- Left landing leg pair and feet of a spraying drone that takes off at 57 kg. 20,000 a year.
- Datum: on the ground under the middle of the rotors; x to the left, y to the rear, z up.
- Two sockets under the body take the upper ends. Their bores are 24.1 mm. The front one starts at (170, -196, 448), the rear one at (164, 256, 490). Both lean 8.5 degrees outward, and 13 degrees forward and rearward respectively.
- Each socket has a 5.2 mm cross hole 44 mm down its axis.
- A crossbar clamp grips the rear leg at z 210, on a straight length of at least 56 mm.
- The feet should stand about 235 mm out from the centre line, on stubble and stones.
- Worst landing: three times the aircraft's weight, about 530 N on the front foot and 320 N on the rear one.
- Mud, chemicals and hosing.

One tube can be both legs and both feet, which saves the joints between them. I take 6061 tube, 24 by 1.5 mm, to fill the sockets. It is bent soft, aged to T6 and then drilled, because the hard temper would risk cracks in the bends.

The whole path lies in one plane, leaning 8.5 degrees, and all eight bends have a 50 mm radius. One bending die therefore does them all. The two at the ends of the raised middle bend the other way, so the tube is turned half round before them and back after them.

Between the feet the tube rises 49 mm. That leaves two straight contacts of about 48 and 39 mm, so a stone under the middle does not rock the aircraft.

The worst place is the front knee. It lies 108 mm from the middle of the foot, so 530 N gives 57 N·m. With a section modulus of 562 mm³ that is about 100 MPa, well under the alloy's yield near 275 MPa.

CAD program (FreeCAD, mm):

```python
"""Left hoop."""

import math
import FreeCAD as App
import Part
from FreeCAD import Vector

FRONT = -1
REAR = 1
LEFT = 1
FRAME_FLOOR = {FRONT: 448, REAR: 490}
LEG_D, LEG_WALL, LEG_BEND, HOOP_TILT, LEG_SPLAY = 24, 1.5, 50, 8.5, 13
LEG_X, LEG_Y = 170, {FRONT: -196, REAR: 256}
KNEE_Z = {FRONT: 185, REAR: 135}
SKID = [(-215, 12), (-112, 12), (-42, 61), (148, 61), (218, 12), (314, 12)]
SOCKET_BOLT = 44
Z = Vector(0, 0, 1)


def slope(angle):
    return math.tan(math.radians(angle))


def hoop_point(side, y, z):
    return Vector(side * (LEG_X + (FRAME_FLOOR[FRONT] - z) * slope(HOOP_TILT)), y, z)


def leg_point(end, side, z):
    return hoop_point(side, LEG_Y[end] + end * (FRAME_FLOOR[end] - z) * slope(LEG_SPLAY), z)


def hoop_path(side):
    front, rear = ([leg_point(end, side, FRAME_FLOOR[end] - 4), leg_point(end, side, KNEE_Z[end])] for end in (FRONT, REAR))
    return [*front, *(hoop_point(side, y, z) for y, z in SKID), *reversed(rear)]


def rounded_path(points, radius):
    """Wire through the points, with its inner corners rounded by radius."""
    edges = []
    start = points[0]
    for before, corner, after in zip(points, points[1:], points[2:]):
        a = (corner - before).normalize()
        b = (after - corner).normalize()
        half = a.getAngle(b) / 2
        arc_start = corner - a * (radius * math.tan(half))
        arc_middle = corner + (b - a).normalize() * (radius * (1 / math.cos(half) - 1))
        arc_end = corner + b * (radius * math.tan(half))
        edges.append(Part.LineSegment(start, arc_start).toShape())
        edges.append(Part.Arc(arc_start, arc_middle, arc_end).toShape())
        start = arc_end
    edges.append(Part.LineSegment(start, points[-1]).toShape())
    return Part.Wire(edges)


def hoop_holes(side):
    """Drills for the socket bolts, square through both walls of each leg."""
    drills = []
    for end in (FRONT, REAR):
        top = leg_point(end, side, FRAME_FLOOR[end])
        down = (leg_point(end, side, KNEE_Z[end]) - top).normalize()
        across = Z.cross(down).normalize()
        mouth = top + down * SOCKET_BOLT + across * (LEG_D / 2 + 0.5)
        drills.append(Part.makeCylinder(5.2 / 2, LEG_D + 1.5, mouth, across * -1))
    return drills


side = LEFT

points = hoop_path(side)
path = rounded_path(points, LEG_BEND)


def swept(radius):
    profile = Part.Wire([Part.makeCircle(radius, points[0], points[1] - points[0])])
    return path.makePipeShell([profile], True, False)


piece = swept(LEG_D / 2).cut(swept(LEG_D / 2 - LEG_WALL))

result = piece.cut(hoop_holes(side))
Part.show(result)
```
